A small servo motor's rotor has two rows of magnets, turned 7.5° from each other. I need the iron that carries one row and closes its magnetic path; two go on each shaft, 40,000 a year.

The shaft's seat is 18.035 mm in diameter and 35 mm long, shared equally by both rows. Each row has eight magnets, 17.5 mm long, whose inner faces lie on a radius of 13.83 mm including 0.03 mm of glue. A magnet spans 37.6° and is 2 mm thick at its edges, so 7.4° stays free between neighbours. The magnets must come to their places without a fixture.

One row passes 1.91 N m at peak, at up to 4500 rpm. The rotor reaches about 100 °C. Keep the inertia low.

The field in a rotor turning with its magnets is nearly steady, so the iron needn't be laminated. A pressed and sintered steel core comes out of the die with its ribs, and only the bore is reamed.

The core is 27.6 mm across, which leaves the 0.03 mm for glue, and 17.5 mm long, half the seat. Eight ribs, 1.5 mm wide and 0.7 high, stand between the magnets. They leave 0.14 mm each side and stay well below the 2 mm magnet edges. All features run straight along the press direction.

The 18 mm bore is pressed onto the 18.035 mm seat. Peak torque asks for 1.91/0.009 = 212 N over about 960 mm², or 0.22 MPa of shear. At a friction of 0.1 that needs 2.2 MPa of pressure, which the press fit far exceeds, so there is no key. A 0.5 mm lead-in at one end starts the bore on the shaft.

The model, in CadQuery:

```python
"""Rotor core. One row's iron core; its ribs place the magnets."""

import cadquery as cq

lead_in = 0.5
sheets = 70
sheet_thick = 0.5
stack = sheets * sheet_thick  # height of the stator's stack of sheets; the rotor's two rows together are as long
poles = 8
core_d = 27.6
core_bore = 18
core_rib_wide, core_rib_high = 1.5, 0.7
row = stack / 2

rib = (
    cq.Workplane("XY")
    .box(2 * core_rib_high, core_rib_wide, row, centered=(True, True, False))
    .edges("|Z")
    .fillet(0.3)
)
ribs = (
    cq.Workplane("XY")
    .polarArray(core_d / 2, 180 / poles, 360, poles)
    .eachpoint(lambda loc: rib.val().moved(loc))
)

core = (
    cq.Workplane("XY")
    .circle(core_d / 2)
    .circle(core_bore / 2)
    .extrude(row)
    .faces("<Z")
    .edges(cq.selectors.RadiusNthSelector(0))
    .chamfer(lead_in)
    .union(ribs)
)

result = core
```
